- Seals the screw cap of a spray tank against splashing and about 20 mbar of inside pressure.
- The tank's neck ends in a flat rim, from 109 to 117 mm across.
- The cap has a flat floor with a recess 118 mm across. The crests of its thread, about 113.5 mm across, lie below the recess.
- It must stay in the cap when that is off, without glue.
- The cap is tightened by a gloved hand, many times a day.
- Water, fertiliser, pesticide.
- 1,000 a year, and spares.

A hand must squeeze a ring over 110 mm wide all the way round, on a plastic rim that is never quite flat. Solid rubber would need too much force, so I use soft closed-cell polyethylene foam. It takes up no liquid and stands farm chemicals.

A flat ring is die-cut from 2.5 mm sheet, with a cheap steel-rule tool. Outside it measures 118 mm, which fills the cap's recess. The thread's crests are about 4.5 mm narrower, so the ring is pushed past them and they keep it in. Its 105 mm bore reaches 2 mm inside the neck's rim all round, so it covers the rim even if it sits off centre.

I reckon with 1.6 mm left when the cap is hand-tight, a squeeze of about a third. Foam takes a set in time, so this is a wearing part that the user changes without tools.

CAD program (build123d, mm):

```python
"""Cap seal. Closed-cell foam, which a hand's torque on the cap squeezes by a third"""

from build123d import *

NECK_D = 118
NECK_BORE = 109
SEAL_T = 2.5


def outline(points, radius=0, plane=Plane.XY):
    """A polygon with rounded corners."""
    with BuildSketch(plane) as sketch:
        with BuildLine():
            Polyline(*[tuple(p)[:2] for p in points], close=True)
        make_face()
        if radius:
            fillet(sketch.vertices(), radius)
    face = sketch.sketch.face()
    return face if face.normal_at().dot(plane.z_dir) > 0 else -face


def half_section(points):
    """(radius, z) corners of a round piece."""
    return outline(points, plane=Plane.XZ)


SEAL_D, SEAL_BORE = NECK_D + 0.08, NECK_BORE - 4
outer = SEAL_D
bore = SEAL_BORE
z0 = 0
z1 = SEAL_T

with BuildPart() as part:
    revolve(half_section([(bore / 2, z0), (outer / 2, z0), (outer / 2, z1), (bore / 2, z1)]), Axis.Z)

result = part.part
```
